At each end of an indoor delivery robot, one part joins two sprung swivel casters to the base plate and carries the frame's uprights. Measured outward from the robot's middle (x), sideways (y) and up from the base plate's top, it meets three M6 screws in the plate at x 58, y 0 and ±75. At a height of 72.7 mm it carries two caster guides at x 160.8, y ±108.5, each on four M5 screws in a 34 mm square with a 32 mm rubber ring pressing on it from below; upright feet 25 mm wide in x, on M8 screws at x 96, y ±96 and ±144; and a battery tray on M5 screws at x 96, y ±40. The casters sweep 60 mm round their pivots, and leads in a 19.1 mm bush pass at y 0, 43 mm up. Everything stays within 240 mm of the robot's middle. Each caster may push up with 417 N, and lift sills add jolts; 100 are needed a year.

The casters need a shelf well above the base plate, and a Z folded from one sheet gives foot, web and shelf without welding. I cut it by laser from 3.42 mm S355, bend it to an inside radius of 6.5 mm and powder-coat it.

With 417 N on both casters, the shelf bends at the uprights' feet, 52 mm from the caster line: 2 x 417 x 52.3 / (320 x 3.42² / 6) = 70 MPa if the whole width shares it. It won't share evenly, and sills multiply the load, hence S355 and not plain mild steel.

The web's inner face stands at x 74.7. There, both the M6 holes in the foot and the M8 holes in the shelf keep two sheet thicknesses from the bends. The web widens at 45 degrees from a 230 mm foot to the 320 mm shelf. Holes of 35 mm let the rubber rings through, and the shelf's outer corners are cut back to stay inside the round base.

The model, in FreeCAD:

```python
"""Caster bracket."""

import math
import FreeCAD as App
import Part
from FreeCAD import Vector

BRACKET_T, BRACKET_BEND = 3.42, 6.5  # caster brackets, and the inside radius that their S355 is bent to
CLEAR = {3: 3.4, 4: 4.5, 5: 5.5, 6: 6.6, 8: 9}  # clearance holes, ISO 273 medium
BLISTER_ANGLE = 34
CASTER_R = 194
CASTER_X, CASTER_Y = CASTER_R * math.cos(math.radians(BLISTER_ANGLE)), CASTER_R * math.sin(math.radians(BLISTER_ANGLE))
CASTER_H = 88
SLEEVE_HOLES = 34
SHELF_HOLE = 35
CASTER_RING = (32, 21, 12)
CASTER_SQUEEZE = 0.3
BASE_TOP = 27
WEB_X, FOOT_X, FOOT_Y, SHELF_X, SHELF_Y, SHELF_NOSE = 74.7, 46, 115, 190, 160, 140  # caster bracket
FOOT_SCREW_X, FOOT_SCREW_PITCH = 58, 75
WEB_WAY_Z = 70  # leads pass the webs midway between the casters
UPRIGHT_X = 96
UPRIGHT_Y = 120
TAB_HOLE = 24
SHELF_Z = CASTER_H + CASTER_RING[2] - CASTER_SQUEEZE
SHELF_UNDER = SHELF_Z - BRACKET_T
TRAY_FIX = (96, 40)
DECK_BUSH = (19.1, 15.9, 21.5, 9)  # nylon snap bush: hole, bore, head, length
SIDES = (-1, 1)


def four(x, y, at=(0, 0)):
    """The corners of a rectangle: front left, front right, rear left, rear right."""
    return [(at[0] + i * x, at[1] + j * y) for i in SIDES for j in SIDES]


def pattern(at, pitch):
    return four(pitch[0] / 2, pitch[1] / 2, at)


CASTERS = four(CASTER_X, CASTER_Y)
SLEEVE_SCREWS = [p for at in CASTERS for p in pattern(at, (SLEEVE_HOLES, SLEEVE_HOLES))]
UPRIGHTS = four(UPRIGHT_X, UPRIGHT_Y)
UPRIGHT_FEET = [(x, y + j * TAB_HOLE) for x, y in UPRIGHTS for j in SIDES]
FOOT_SCREWS = [(i * FOOT_SCREW_X, j * FOOT_SCREW_PITCH) for i in SIDES for j in (-1, 0, 1)]
TRAY_SCREWS = four(*TRAY_FIX)


def bores(places, d, z=0, depth=2000):
    """Cylinders for upright holes, centred on the height z."""
    return [Part.makeCylinder(d / 2, depth, Vector(x, y, z - depth / 2)) for x, y in places]


def prism(points, way):
    """The polygon through points, extruded along way."""
    return Part.Face(Part.makePolygon(points + points[:1])).extrude(way)


def bend_edges(shape, corners):
    """The edges along the sheet's width at the section's corners (x, z)."""
    return [e for e in shape.Edges
            if any(e.CenterOfMass.distanceToPoint(Vector(x, 0, z)) < 1e-3 for x, z in corners)]


t, shelf = BRACKET_T, SHELF_UNDER - BASE_TOP
taper = (shelf - (SHELF_Y - FOOT_Y)) / 2

section = [(FOOT_X, 0), (WEB_X + t, 0), (WEB_X + t, shelf), (SHELF_X, shelf),
           (SHELF_X, shelf + t), (WEB_X, shelf + t), (WEB_X, t), (FOOT_X, t)]
bracket = prism([Vector(x, -SHELF_Y, z) for x, z in section], Vector(0, 2 * SHELF_Y, 0))
inside = [(WEB_X, t), (WEB_X + t, shelf)]
outside = [(WEB_X + t, 0), (WEB_X, shelf + t)]
bracket = bracket.makeFillet(BRACKET_BEND, bend_edges(bracket, inside))
bracket = bracket.makeFillet(BRACKET_BEND + t, bend_edges(bracket, outside))

# the web narrows to its foot
half = [(FOOT_Y, 0), (FOOT_Y, taper), (SHELF_Y, shelf - taper), (SHELF_Y, shelf + t)]
web = prism([Vector(0, y, z) for y, z in half] + [Vector(0, -y, z) for y, z in half[::-1]], Vector(SHELF_X, 0, 0))
bracket = bracket.common(web)

half = [(0, SHELF_Y), (CASTER_X, SHELF_Y), (SHELF_X, SHELF_NOSE)]
plan = prism([Vector(x, -y, 0) for x, y in half] + [Vector(x, y, 0) for x, y in half[::-1]], Vector(0, 0, shelf + t))
plan = plan.makeFillet(10, [e for e in plan.Edges if e.BoundBox.ZLength > 1 and e.CenterOfMass.x > 1])
bracket = bracket.common(plan)

holes = bores(FOOT_SCREWS[3:], CLEAR[6])
holes += bores(UPRIGHT_FEET[4:], CLEAR[8])
holes += bores(SLEEVE_SCREWS[8:] + TRAY_SCREWS[2:], CLEAR[5])
holes += bores(CASTERS[2:], SHELF_HOLE)
holes.append(Part.makeCylinder(DECK_BUSH[0] / 2, 4 * t, Vector(WEB_X - 2 * t, 0, WEB_WAY_Z - BASE_TOP), Vector(1, 0, 0)))

result = bracket.cut(holes).removeSplitter()
Part.show(result)
```
